Under the battery box of a pallet truck, lift levers swing where a foot or hand could reach them from the side. We need a cover below each side panel, 400 a year.

Heights are from the floor with the box raised; y is from the truck's front. The panel's inner face is 356 mm from the centre line, its lower edge at height 264, from y 380 to 790. The levers lie between y 440 and 710. The battery floor's underside is at 330, and the panel, of 4 mm S235, is welded to the floor's edge. The cover travels with the box, which sinks 120 mm, and must then still clear the floor by 40. A fixed frame cheek ends at y 374, in the same plane as the cover, and must not be touched.

Allow for a kick of 500 N at the lower edge.

The cover can be a flat plate, and being flat it serves both sides. I laser-cut it from 6 mm S235 and weld it to the panel's inner face, behind which it rises 36 mm to height 300.

Its lower edge is at 167, so it stands 47 mm off the floor when the box is down. With the box raised it leaves 167 mm, and a foot can still get under it to the levers. A rigid plate could close only 7 mm of that, so the truck must also keep the lift stopped while its safety scanners see anybody beside the box. I ask the designer of the safety controls for this stop: while anybody is within 1600 mm of either cover, to the side or at a slant from ahead or behind, the pump must stand still and the lowering valve stay shut. The hand of somebody who bends down goes up to 1200 mm ahead of the shin that the scanners see, much further than a toe, so at a walking pace of 1600 mm/s the lift has (1600 - 1200) / 1600 = 0.25 s to stop. The plate isn't enough without it. The front edge at y 398 keeps 24 mm from the fixed cheek. At the rear the outline slopes up to y 730, past the end of the levers.

The kick acts 97 mm below the panel's edge. Spread over 150 mm of length it gives 48,500 N mm / 900 mm³ = 54 MPa, well within S235. The 4 mm panel above is the weaker part: it bends at the battery floor, 163 mm above the kick, where the same length gives 81,500 N mm / 400 mm³ = 204 MPa. That is still below the yield point of 235 MPa, but with only 15% in hand. The cut edges are brushed to a 0.5 mm radius because people touch them. The plate also has a small step at its lower front corner and two holes, of 12 and 8 mm.

The model, in OpenSCAD:

```openscad
// Valance. y and z are the truck's, with the box raised; x = 0 is the middle of the plate's thickness, not the truck's centre line.

$fn = 96;

EDGE_BREAK = 0.5;  // radius, brushed onto the cut edges of the large plates that a hand meets
VALANCE_T = 6;
VALANCE_HOLES = [[[450, 250], 12], [[426, 177], 8]];

BEND = [692, 167];  // the rounded lower corner
BEND_R = 20;
BEND_END = [730, 264];
BEND_TURN = atan2(BEND_END.y - BEND.y, BEND_END.x - BEND.x);
BEND_CENTRE = BEND + BEND_R * [-tan(BEND_TURN / 2), 1];
BEND_STEPS = 24;

// The valance is two overlapping convex panels, which leave the notch at the lower corner.
MAIN_PANEL = concat(
    [[416, 300], [416, 167]],
    [for (i = [0:BEND_STEPS])
        let (a = -90 + BEND_TURN * i / BEND_STEPS)
        BEND_CENTRE + BEND_R * [cos(a), sin(a)]],
    [BEND_END, [730, 300]]
);
END_PANEL = [[398, 300], [398, 184], [600, 184], [600, 300]];

ARC_STEP = 15;  // degrees per facet of an edge break
eps = 0.1;

// Inset from the cut edge, and height above the plate's middle, along an edge break.
function inset(a) = EDGE_BREAK * (1 - cos(a));
function level(a) = VALANCE_T / 2 - EDGE_BREAK * (1 - sin(a));

// A convex plate with the edges of both skins rounded.
module panel(corners) {
    hull()
        for (a = [0:ARC_STEP:90])
            linear_extrude(height = 2 * level(a), center = true)
                offset(delta = -inset(a))
                    polygon(corners);
}

// Cutter for a through hole with rounded rims.
module hole(d) {
    rim = d / 2 + EDGE_BREAK;
    end = VALANCE_T / 2 + eps;
    rotate_extrude()
        polygon(concat(
            [[0, -end], [rim, -end]],
            [for (a = [90:-ARC_STEP:0]) [d / 2 + inset(a), -level(a)]],
            [for (a = [0:ARC_STEP:90]) [d / 2 + inset(a), level(a)]],
            [[rim, end], [0, end]]
        ));
}

rotate([90, 0, 90])
    difference() {
        union() {
            panel(MAIN_PANEL);
            panel(END_PANEL);
        }
        for (h = VALANCE_HOLES)
            translate(h[0])
                hole(h[1]);
    }
```
